At the back of a tracked mower, this member ties the two side plates together and carries the fuel tank. Sideways positions are from the machine's middle.
- Side plates: inner faces at 396 mm either side.
- Tank foot: 30 mm wide, lies flat along the top, held by two M8 bolts from below at 346 mm either side.
- Each bolt runs in a welded-in steel sleeve, 15.9 mm across and 30 mm long, flush with top and bottom.
- Two flat stays, 34 mm wide and 6 mm thick, butt against the front face beside the plates, at mid-height.
- Load: 105 N m of bending from the tracks on a 45 degree bank, plus about 20 kg of full tank.
- Outdoors, with mud and spilt petrol.
- Quantity: 300 a year.

The sleeves' length fixes the height at 30 mm, and the tank foot suits a flat top of the same width. Standard 30 × 30 × 2 square tube in S235 gives both. It is sawn to 792 mm to fill the space between the plates.

Two 16 mm holes pass through top and bottom at 346 mm either side, with 0.1 mm of room for the sleeves. They cut the walls that work hardest in bending, so that is the section to check. The section modulus falls from about 1,800 to about 980 mm³. Half the tank's weight, 98 N at each bolt, 50 mm from the plate, adds about 5 N m to the 105 from the tracks. The 110 N m then gives about 112 MPa, against a yield of 235, without counting any help from the sleeves. The thin wall is enough because the sleeves, not the tube, take the bolts' clamping force.

The part in CadQuery (millimetres):

```python
"""Rear tube."""

import cadquery as cq

SIDES = (-1, 1)  # left, right
PLATE = 4
HALF = 400
INSIDE = HALF - PLATE
REAR_TUBE = (30, 30, 2)
SLEEVE_D = 16
TANK_BOLTS = [(0, s * 346) for s in SIDES]


def box_tube(width, height, wall, length=2 * INSIDE):
    """A square tube along y."""
    bore = (
        cq.Workplane("XY")
        .box(width - 2 * wall, length, height - 2 * wall)
        .edges("|Y")
        .fillet(wall)
    )
    return (
        cq.Workplane("XY")
        .box(width, length, height)
        .edges("|Y")
        .fillet(2 * wall)
        .cut(bore)
    )


result = (
    box_tube(*REAR_TUBE)
    .pushPoints(TANK_BOLTS)
    .circle(SLEEVE_D / 2)
    .extrude(REAR_TUBE[1] / 2, both=True, combine="cut")
)
```
